- Closes the electronics of a scanning head against oil mist, and carries its connector.
- Datum: the head body's top face, middle of the front edge; x across, y rearward, z up.
- Body: 27 mm wide. Its chamber is 22 × 42 mm with 3 mm corners, centred at y = 25.5. M2 threads at x ±11.2, y = 2.3 and 48.7. In the chamber a board has its top at z = -9.8, and the wires' plug stands on it up to z = -3.5, at x = 4.5, y = 9.5.
- Seal: O-ring 36 × 1.
- Connector: M5 panel socket facing rearward, with an M5 × 0.5 thread for a 3 mm wall. Its plug is 6.6 mm across and stands out 16 mm.
- The socket's wires need one turn of 6 mm radius inside, so that the cover can be lifted and the wires unplugged.
- A motor housing stands at x = -14.5, and a carriage passes at z = 13.7.
- Rides at up to 45 m/s².
- 1,500 a year.

At 1,500 a year I mill the cover from 6061 bar and anodise it, which saves a mould.

The plate is 27 × 51 mm and 6.3 mm thick. A ridge, 18 mm wide and 35 mm long, rises to 11 mm and stays 2.7 mm under the carriage. It is hollowed to 9.5 mm, which gives the wires their turn. The hollow stops 3 mm short of the ridge's rear face, and the socket screws into that wall.

Behind the ridge a bay is sunk 4.3 mm into the plate. The plug lies in it, 1 mm above the floor, and ends level with the cover's edge.

A spigot, 3 mm deep with 0.1 mm of play all round, enters the chamber. The O-ring sits in a groove round it, with 0.8 mm from root to chamber wall, so the 1 mm cord is squeezed by a fifth. The groove's root is 118 mm round against the ring's 113, so the ring is stretched 4% and stays on while the cover is fitted. The four countersunk M2 screws lie outside the seal.

CAD program (CadQuery, mm):

```python
"""Head cover."""

import cadquery as cq

CLEAR = {2: 2.2, 2.5: 2.7, 3: 3.4, 4: 4.5, 5: 5.5}  # clearance holes
LEAD_IN = 0.3  # chamfer round the spigot's lower end
HEAD_W = 27
LID_L, LID_T, RIDGE_W, RIDGE_L, RIDGE_H, RIDGE_EDGE = 51, 6.3, 18, 35, 4.7, 0.5
LID_INSET = 2.3
LID_CSK = 4.3
LID_SCREWS = [(side * (HEAD_W / 2 - LID_INSET), y) for y in (LID_INSET, LID_L - LID_INSET) for side in (-1, 1)]
ROOM_W, ROOM_L, ROOM_R, ROOM_Y = 22, 42, 3, LID_L / 2
SEAL_W = 1.4
SEAL_DEPTH = 0.8
SEAL_ROOT = (ROOM_W - 2 * SEAL_DEPTH, ROOM_L - 2 * SEAL_DEPTH, ROOM_R - SEAL_DEPTH)
SPIGOT_H = 3
SPIGOT_PLAY = 0.1
VAULT_W, VAULT_L, VAULT_Y, VAULT_H = 14.5, 25, 19.5, 9.5  # room under the ridge
BAY_DEPTH, BAY_R = 4.3, 3  # bay behind the ridge, for the lead's plug
PORT_D = 5
PORT_SHANK = 3


def make_head_cover():
    lid = cq.Workplane().box(HEAD_W, LID_L, LID_T, centered=(True, False, False))
    ridge = (
        cq.Workplane()
        .box(RIDGE_W, RIDGE_L, LID_T + RIDGE_H, centered=(True, False, False))
        .faces(">Z")
        .edges()
        .chamfer(RIDGE_EDGE)
    )
    spigot = (
        cq.Workplane(origin=(0, ROOM_Y, 0))
        .rect(ROOM_W - 2 * SPIGOT_PLAY, ROOM_L - 2 * SPIGOT_PLAY)
        .extrude(-SPIGOT_H)
        .edges("|Z")
        .fillet(ROOM_R - SPIGOT_PLAY)
        .faces("<Z")
        .edges()
        .chamfer(LEAD_IN)
    )
    root_w, root_l, root_r = SEAL_ROOT
    seal_plane = cq.Workplane(origin=(0, ROOM_Y, -SPIGOT_H / 2))
    seal_root = seal_plane.box(root_w, root_l, SEAL_W).edges("|Z").fillet(root_r)
    seal = seal_plane.box(ROOM_W, ROOM_L, SEAL_W).cut(seal_root)
    vault = (
        cq.Workplane(origin=(0, VAULT_Y, VAULT_H))
        .rect(VAULT_W, VAULT_L)
        .extrude(-VAULT_H - SPIGOT_H)
        .edges("|Z")
        .fillet(ROOM_R)
    )
    rear = cq.Workplane("XZ", origin=(0, RIDGE_L, LID_T))
    bay = rear.rect(RIDGE_W, 2 * BAY_DEPTH).extrude(RIDGE_L - LID_L).edges("|Y").fillet(BAY_R)
    port = rear.circle(PORT_D / 2).extrude(2 * PORT_SHANK)

    return (
        lid.union(ridge)
        .union(spigot)
        .cut(seal)
        .cut(vault)
        .cut(bay)
        .cut(port)
        .copyWorkplane(cq.Workplane(origin=(0, 0, LID_T)))
        .pushPoints(LID_SCREWS)
        .cskHole(CLEAR[2], LID_CSK, 90)
    )


result = make_head_cover()
```
